One servo closes both jaws of a gripper. This piece sits on the servo's disc, over a 1.5 mm shim, swings one jaw, and gears to an opposite piece that swings the other. Datum is the servo's axis.

The disc has M3 threads on a 14 mm circle, 90° apart, and the servo's shaft has a central M3 thread behind it. The opposite gear's axis is 22 mm to the side, ratio 1:1. The jaw's pivot is 42 mm out, on a 4.94 mm journal 2.2 mm long. The arm swings from straight ahead to 78° outward.

A plain link turns in the same plane. Its pivot is 19.5 mm ahead and 6.5 mm towards the other gear, with an eye of 4 mm radius.

The servo stalls at 1.96 N m, and half of that crosses the teeth. With the jaws shut, the pivot then takes 23 N across the arm and 133 N along it. No lubrication, indoor dust, 1,000 a year.

Gear and arm are one flat piece, 2 mm thick to leave 0.2 mm play on the journal. It is laser-cut, and only the 5 mm pivot hole is reamed.

Eleven teeth of module 2 on the full circle give the 22 mm centres. A pressure angle of 25° nearly avoids undercut at that number, and 0.3 mm backlash allows for the laser. The swing of 78° is 2.4 pitches, so five teeth are enough.

The teeth choose the metal. 0.98 N m at 11 mm is 89 N. On one tip, 4.4 mm above a root of 2.84 × 2 mm, it gives 146 MPa. A soft bending alloy has little left there; 7075-T6 yields near 500.

The arm is 7 mm wide. With the jaws shut it would overlap the plain link's eye by 1 mm, so a scallop leaves 0.5 mm clear. The arm is 5.5 mm wide there and sees about 54 MPa.

Two screws at 7 mm radius hold it to the disc, and one in the centre goes into the servo's shaft.

CAD program (CadQuery, mm):

```python
"""Drive sector."""

from math import acos, atan2, cos, degrees, dist, radians, sin, tan
import cadquery as cq

SIDES = (1, -1)  # left, right
FRAME_T = 2
M3_CLOSE = 3.2
M3_FREE = 3.4
DISC_HOLES = [(7, 0), (0, 7), (-7, 0), (0, -7)]
GRIP_SERVO_Y = -53
SECTOR_TEETH, SECTOR_MODULE, SECTOR_PRESSURE, SECTOR_BACKLASH = 11, 2, 25, 0.3
SECTOR_X, SECTOR_TIP_R, SECTOR_ROOT_R = SECTOR_TEETH * SECTOR_MODULE / 2, 13, 8.6
FOLLOWER, LINK_L, LINK_ANGLE, LINK_EYE_R, PIVOT_D = (4.5, -72.5), 42, 18, 4, 5
SECTOR_LINK_W, FOLLOWER_W, SECTOR_LOBE_D, SCALLOP_R = 7, 4, 7.4, 8


def polar(r, angle, centre=(0, 0)):
    return centre[0] + r * cos(radians(angle)), centre[1] + r * sin(radians(angle))


def heading(a, b):
    return degrees(atan2(b[1] - a[1], b[0] - a[0]))


def slot(a, b, w):
    """A round-ended slot between two centres."""
    return (
        cq.Workplane("XY")
        .center((a[0] + b[0]) / 2, (a[1] + b[1]) / 2)
        .slot2D(dist(a, b) + w, w, heading(a, b))
        .extrude(FRAME_T)
    )


def link(w):
    """A link along +x with an eye at its far end."""
    eye = cq.Workplane("XY").center(LINK_L, 0).circle(LINK_EYE_R).extrude(FRAME_T)
    pivot = cq.Workplane("XY").center(LINK_L, 0).circle(PIVOT_D / 2).extrude(FRAME_T)
    return (
        cq.Workplane("XY")
        .box(LINK_L, w, FRAME_T, centered=(False, True, False))
        .union(eye)
        .cut(pivot)
    )


def toothed_hub(angles):
    """A hub with involute teeth at these angles."""
    base = SECTOR_X * cos(radians(SECTOR_PRESSURE))
    involute = lambda r: degrees(tan(acos(base / r)) - acos(base / r))
    half = lambda r: 90 / SECTOR_TEETH - degrees(SECTOR_BACKLASH / 4 / SECTOR_X) + involute(SECTOR_X) - involute(r)
    hub = cq.Workplane("XY").circle(SECTOR_ROOT_R).extrude(FRAME_T)
    for a in angles:
        flanks = [[polar(r, a + s * half(r)) for r in (base, SECTOR_X + 0.3, SECTOR_TIP_R)] for s in SIDES]
        tooth = (
            cq.Workplane("XY")
            .lineTo(*flanks[0][0])
            .threePointArc(flanks[0][1], flanks[0][2])
            .lineTo(*flanks[1][2])
            .threePointArc(flanks[1][1], flanks[1][0])
            .close()
            .extrude(FRAME_T)
        )
        hub = hub.union(tooth)
    return hub


def scallop(s):
    """Room for the follower's eye in side s of a sector's link, when the jaws are shut."""
    return (
        cq.Workplane("XY")
        .center(GRIP_SERVO_Y - FOLLOWER[1], s * (FOLLOWER_W / 2 + SCALLOP_R))
        .circle(SCALLOP_R)
        .extrude(FRAME_T)
    )


sector = (
    link(SECTOR_LINK_W)
    .union(toothed_hub([-90 - LINK_ANGLE - k * 360 / SECTOR_TEETH for k in range(-1, 4)]))
    .union(slot(*DISC_HOLES[:2], SECTOR_LOBE_D))
    .cut(scallop(-1))
    .cut(cq.Workplane("XY").pushPoints(DISC_HOLES[:2]).circle(M3_FREE / 2).extrude(FRAME_T))
    .cut(cq.Workplane("XY").circle(M3_CLOSE / 2).extrude(FRAME_T))
)

result = sector
```
